A camera gimbal of about 0.15 kg hangs on four rubber balls under the nose of a drone. Your piece holds the upper ends of the balls and is screwed up against the flat underside of a nylon shelf. The shelf reaches only 19.5 mm to each side of the gimbal's axis, so the balls' upper heads, 6.8 mm across and 1.6 mm high, stand clear beside it.

From the gimbal's vertical axis, with x forward:
- balls at x = ±12.5, y = ±25; their grooves have a 4 mm neck and take 2 mm of thickness;
- M3 countersunk screws come down through the shelf at x = −17 and 13, y = ±12.

Below is an 8 mm gap to the gimbal, with leads looped in it, so a spanner cannot get in and nothing should stand down more than 2 mm. Outdoors; 100 a year.

With the spanner ruled out, the threads have to belong to the plate. Self-clinching M3 nuts pressed in from below stand only 1.5 mm down, and the screws are then driven from above the shelf. Their holes are drilled to 4.25 mm, +0.08 and −0, as a clinch nut wants a close, square hole; one of 4.2 mm, the size of the nut's shank, would leave it no room to enter. The rest of the outline is laser-cut.

The balls' grooves set the sheet at 2 mm. Aluminium 5052-H32 is soft enough for the nuts to bite. Even at three times its weight the gimbal hangs only about 1 N on each ball, so 2 mm is ample.

The outline is a 38 mm square with ears 9.2 mm wide out to the balls, and rounded lobes that keep 3 mm of metal round every nut's hole. There is a 14 mm hole in the middle. The plate is tumbled, so no burr cuts the rubber, and anodised black.

The part in build123d (millimetres):

```python
"""Hanger plate. Its underside lies on z = 0, x points forward, and the gimbal's vertical axis stands at x = 201."""

from build123d import *

CUT = Mode.SUBTRACT
SIDES = (1, -1)
CLINCH = (4.2, 0.9, 6.3, 1.5)  # self-clinching nut M3: shank and its length, body and its height
CLINCH_HOLE = CLINCH[0] + 0.05  # drilled, +0.08 and -0, so that the shank can enter
SHELF_SCREWS = [(x, s * 12) for x in (184, 214) for s in SIDES]
PAN_X = 201
DAMPERS = [(PAN_X + x, s * 25) for x in (-12.5, 12.5) for s in SIDES]
DAMPER_NECK = 4
EAR_R = 4.6
HANGER_T = 2
BASE_W = 40
BASE_CORNER = 4
LEAD_HOLE = 14


def damper_plate_outline(holes, d):
    """A square plate with an ear for each damper."""
    with BuildSketch() as outline:
        with Locations((PAN_X, 0)):
            RectangleRounded(BASE_W - 2, BASE_W - 2, BASE_CORNER)
        for x in sorted({x for x, _ in DAMPERS}):
            with Locations((x, 0)):
                SlotCenterToCenter(2 * DAMPERS[0][1], 2 * EAR_R, rotation=90)
        with Locations(*holes):
            Circle(d / 2 + HANGER_T + 1)
        with Locations((PAN_X, 0)):
            Circle(LEAD_HOLE / 2, mode=CUT)
        with Locations(*DAMPERS):
            Circle(DAMPER_NECK / 2, mode=CUT)
        with Locations(*holes):
            Circle(d / 2, mode=CUT)
    return outline.sketch


with BuildPart() as plate:
    extrude(damper_plate_outline(SHELF_SCREWS, CLINCH_HOLE), amount=HANGER_T)

result = plate.part
```
